- Job: stiffen the foot of a hand truck's upright and pass the nose plate's load into it.
- Upright: a channel 35 mm deep, 29 mm wide inside, second moment about 50,000 mm⁴. Its web's inner face and its foot are the datums.
- Nose plate: a lug up to 21.2 mm wide enters this part and is clamped toward the web; its length will be matched. The cheek behind the lug stands 24 mm from the web.
- Three M8 bolts pass through everything at heights 13, 42 and 87 mm, with 15 kN each.
- The lowest cross brace begins at 296.5 mm.
- Loads: 208 N m from the lug; 280 N backward on the handle, 1,144 mm above the foot.
- Wet and salt. 16,000 a year.

A channel inside a channel does both jobs: its flanges add to the upright's, and its hollow takes the lug. It is extruded in 6061-T6, sawn, drilled and anodised.

The outside is 28.4 mm wide, 0.3 mm a side less than the upright. With 3 mm walls, 22.4 mm remains inside, which leaves the lug 0.6 mm a side. The flanges reach 23 mm from the web and stop 1 mm short of the cheek.

At the top bolt the handle's pull makes 280 N × 1,057 mm = 296 N m. The upright alone would see about 103 MPa. This channel adds some 25,000 mm⁴, and bending together they see about 69 MPa.

The length of 293 mm uses the room up to the brace and leaves 3.5 mm. Where the channel ends, the upright alone carries 238 N m at about 83 MPa. Three 8.5 mm holes lie on the centre line, where this bending hardly stresses the metal.

CAD program (FreeCAD, mm):

```python
"""Reinforcement."""

import FreeCAD as App
import Part
from FreeCAD import Vector

PLAY = 0.3
EDGE_R = 0.5
RAIL_D = 35
RAIL_Z = 14
WALL = 3
LINER_W, LINER_L = 23, 293
NESTED_D = RAIL_D - 2 * (WALL + PLAY)
M8_HOLE = 8.5
PIVOT_Z = 27
MAIN_BOLT_Z = 56
BOLT_PITCH = 45
MAIN_ZS = [MAIN_BOLT_Z, MAIN_BOLT_Z + BOLT_PITCH]
LOWER_ZS = [PIVOT_Z, *MAIN_ZS]  # all three clamp nose, rail and axle bracket; at a friction of 0.2 each face holds 220 N m


def bolt_line(zs, base=0):
    """Places for holes along x at the heights zs, in a piece whose origin is at the height base."""
    return [Vector(0, 0, z - base) for z in zs]


def channel(depth, width, length):
    """A channel with its back on x = 0 and its flanges toward -x."""
    outer = width / 2
    inner = outer - WALL
    body = Part.makeBox(depth, 2 * outer, length, Vector(-depth, -outer, 0))
    body = body.cut(Part.makeBox(depth - WALL, 2 * inner, length, Vector(-depth, -inner, 0)))
    for x, radius in [(0, 2), (-depth, 1), (-WALL, EDGE_R)]:
        upright = [
            e for e in body.Edges
            if abs(e.Vertexes[0].Z - e.Vertexes[-1].Z) > length / 2
            and abs(e.Vertexes[0].X - x) < 1e-6
        ]
        body = body.makeFillet(radius, upright)
    return body


bolt_holes = [
    Part.makeCylinder(M8_HOLE / 2, 2 * LINER_W, place - Vector(LINER_W, 0, 0), Vector(1, 0, 0))
    for place in bolt_line(LOWER_ZS, RAIL_Z)
]

liner = channel(LINER_W, NESTED_D, LINER_L).cut(bolt_holes)

result = liner
Part.show(result)
```
